Inside the base of a water-cooled laboratory unit, four of these parts stand between the bottom plate and the cooling jacket above it. They carry the jacket and hold the bottom plate on.

- Upper end: a round seat in the jacket's acrylic cover, 12.2 mm in diameter and 1 mm deep. Water at up to 3 bar lies behind the remaining 7 mm, so nothing may pierce it.
- Lower end: the bottom plate, 3 mm thick, its upper face 34 mm below the seat's floor. On the part's axis it has a 3.4 mm hole, countersunk from below to 6.8 mm.
- The bottom plate comes off for service with hand tools, again and again.
- Load: 30 N downward, in the worst case all on one part.
- Spilt buffer of pH 3 to 10 may reach it.
- 1,200 a year.

This is a 34 mm strut that must be fixed at the top without a screw and at the bottom with one. I turn it from 12 mm PVC rod. PVC can be cemented into the acrylic seat, which acetal would not allow, and it stands the buffer.

The 12 mm diameter leaves 0.1 mm all round in the seat for cement. Strength does not decide it: 30 N on the smallest end face, about 88 mm², is 0.3 MPa.

The lower end is tapped M3. A 10 mm countersunk screw passes the 3 mm plate and engages 7 mm of thread, more than twice its diameter, which suits a plastic thread that is undone for service. The thread is 8 mm deep and its core hole 11 mm, so the tap's tapered lead has room. Around the thread 4.5 mm of wall remains. Both ends have 0.5 mm chamfers; the upper one helps the part into its seat.

CAD program (FreeCAD, mm):

```python
"""Pillar."""

import FreeCAD as App
import Part
from FreeCAD import Vector

ANODE_T = 1
BASE_H = 50
BASE_Z = 2
DECK_Z = BASE_Z + BASE_H
FOOT_H = 2
BOTTOM_T = 3
RIM_H = 2
LANE_DEPTH = 5
ROOF_T = 1.5
SEAL_T = 0.5
RECESS_H = ANODE_T + SEAL_T
CHANNEL_PLATE_T = RECESS_H + ROOF_T + LANE_DEPTH
COVER_T = 8
SEAT_H = 1
FACE_Z = DECK_Z + RIM_H
UNDER_Z = FACE_Z - CHANNEL_PLATE_T - COVER_T
SEAT_Z = UNDER_Z + SEAT_H
PILLAR_D, PILLAR_L = 12, SEAT_Z - FOOT_H - BOTTOM_T
M3 = 3
M3_CORE = 2.5
PILLAR_TAP_L = 8
PILLAR_DRILL_L = 11
EDGE = 0.5

pillar = Part.makeCylinder(PILLAR_D / 2, PILLAR_L)
pillar = pillar.makeChamfer(EDGE, [e for e in pillar.Edges if isinstance(e.Curve, Part.Circle)])
pillar = pillar.cut(Part.makeCylinder(M3 / 2, PILLAR_TAP_L))
pillar = pillar.cut(Part.makeCylinder(M3_CORE / 2, PILLAR_DRILL_L))

result = pillar
Part.show(result)
```
